- Stands loose on a desk and carries a toy figure that children build by hand; together they weigh 110 g.
- Datum: centre of the top face. A 15 mm square leg stands 7.5 mm ahead of it and slides in from the left, seen from the front. A 30 mm wide foot stands 22.5 mm ahead and slides in from the right. Both must stop on the centre line.
- Each has one stud, 2.55 mm high with its neck: head about 4.1 mm square, on a 2.9 mm neck. About 30 N should slide it.
- Other blocks should fit on either face and on the ends, on a 15 mm grid. System groove: 4 mm round, centred 2.1 mm under the face, mouth 3 mm. Axles are 4 mm.
- The figure tips, and its centre of mass moves up to 37 mm ahead of the datum or 25 mm behind it.
- A push on the head puts up to 1 N m on the leg's stud.
- Room: 70 x 135 mm. Indoors, in sun.
- 20,000 a year.

The plate must not tip, so its long side runs fore and aft: 120 mm puts the edge 60 mm from the middle, over 20 mm beyond the worst centre of mass. The width is 60 mm.

It is injection moulded in ABS, which stays flat and does not swell with moisture. Eight slots on each face follow the grid. They are 4.05 mm across, slightly under the stud, because their flanks are stiff. A 3.4 mm web breaks each slot just off the centre line, left and right in turn, so a stud stops exactly in the middle.

Slot floors are flat at 2.7 mm, which leaves 2.1 mm between the two faces in a 7.5 mm plate. Seven cells, 7 x 5 mm, core each long side between the slots. Long side cores form the cells and channels together. A spine 6.4 mm wide remains in the middle and holds seven 4 mm axle holes with 1.2 mm walls. Each end has a groove of its own.

CAD program (CadQuery, mm):

```python
"""Base plate. Its underside is z = 0, so the brief's datum is at z = 7.5. Ahead is -y, and left, seen from the front, is -x."""

import math
import cadquery as cq

GRID = 15
HALF = GRID / 2
DRAFT = 0.5  # degrees, on the cells and the axle holes
POCKET_R, FLOOR_R = 0.9, 0.4
LEAD_IN = 0.3
AXLE_D = 4
CHANNEL_D = 4
CHANNEL_AT = 2.1  # its centre under the face
MOUTH_W = 3
MOUTH_BREAK = 0.15
FLAT_DEPTH = 2.7  # floor of the grooves in plates
STUD_STOP = 2.05  # from a stud's middle to the end of a blind groove
BASE_W, BASE_L, BASE_T = 60, 120, 7.5
BASE_EDGE_R = 0.4
BASE_OVER = BASE_W / 2 + 1  # where its cuts run out
ROWS = 8
WEB_W = 3.4  # breaks each slot, left and right of the middle in turn
SLOT_D = 4.05  # the slots' flanks are stiffer than a block's, so they are less tight: about 30 N beside a web
CORING_W, CORING_H = 7, 5  # the cells in its long sides
SPINE_W = 6.4  # between the ends of the cored cells
ROW_Y = [(row - (ROWS - 1) / 2) * GRID for row in range(ROWS)]
WEB_X = [(STUD_STOP + WEB_W / 2) * (1 if row % 2 else -1) for row in range(ROWS)]


def tan(degrees):
    return math.tan(math.radians(degrees))


def groove(length, flat=False, d=CHANNEL_D):
    """The system's keyhole groove under z = 0, from x = 0 toward +x, or toward -x if the length is negative. It is parallel, so that it grips a stud anywhere along its length."""
    r, half = d / 2, MOUTH_W / 2
    neck = math.sqrt(r**2 - half**2) - CHANNEL_AT
    section = cq.Workplane("YZ").moveTo(half, neck)
    if flat:
        floor = math.sqrt(r**2 - (FLAT_DEPTH - CHANNEL_AT) ** 2)
        section = (
            section.threePointArc((r, -CHANNEL_AT), (floor, -FLAT_DEPTH))
            .lineTo(-floor, -FLAT_DEPTH)
            .threePointArc((-r, -CHANNEL_AT), (-half, neck))
        )
    else:
        section = section.threePointArc((0, -CHANNEL_AT - r), (-half, neck))
    # the groove's mouth, with its edges broken
    return (
        section.lineTo(-half, -MOUTH_BREAK)
        .lineTo(-half - 4 * MOUTH_BREAK, 3 * MOUTH_BREAK)
        .lineTo(half + 4 * MOUTH_BREAK, 3 * MOUTH_BREAK)
        .lineTo(half, -MOUTH_BREAK)
        .close()
        .extrude(length)
    )


def axle_bore(d, length, angle=0):
    """A bore along Z about the origin, with a lead-in at each end. It has its true size in the middle."""
    r, end = d / 2 + length / 2 * tan(angle), length / 2
    return (
        cq.Workplane("XZ")
        .polyline([
            (0, -end),
            (r + LEAD_IN, -end),
            (r, LEAD_IN - end),
            (d / 2, 0),
            (r, end - LEAD_IN),
            (r + LEAD_IN, end),
            (0, end),
        ])
        .close()
        .revolve(360, (0, 0, 0), (0, 1, 0))
    )


plate = (
    cq.Workplane("XY")
    .box(BASE_W, BASE_L, BASE_T, centered=(True, True, False))
    .edges()
    .fillet(BASE_EDGE_R)
)

# the slots, above and below, on both sides of each web
for web, y in zip(WEB_X, ROW_Y):
    for side in (1, -1):
        start = web + side * WEB_W / 2
        slot = groove(side * BASE_OVER - start, flat=True, d=SLOT_D).translate((start, y, BASE_T))
        plate = plate.cut(slot).cut(slot.mirror("XY", (0, 0, BASE_T / 2)))

# the cells between the slots, and the axle holes
cell = (
    cq.Workplane(cq.Plane(origin=(BASE_OVER, 0, BASE_T / 2), xDir=(0, 1, 0), normal=(-1, 0, 0)))
    .placeSketch(cq.Sketch().rect(CORING_W, CORING_H).vertices().fillet(POCKET_R))
    .extrude(BASE_OVER - SPINE_W / 2, taper=DRAFT)
    .faces("<X")
    .edges()
    .fillet(FLOOR_R)
)
opposite_cell = cell.mirror("YZ")
bore = axle_bore(AXLE_D, BASE_T, DRAFT).translate((0, 0, BASE_T / 2))
for y in ROW_Y[:-1]:
    for cutter in (cell, opposite_cell, bore):
        plate = plate.cut(cutter.translate((0, y + HALF, 0)))

# the grooves across the ends
end_groove = (
    groove(2 * BASE_OVER)
    .rotate((0, 0, 0), (1, 0, 0), -90)
    .translate((-BASE_OVER, BASE_L / 2, BASE_T / 2))
)
plate = plate.cut(end_groove).cut(end_groove.mirror("XZ"))

result = plate
```
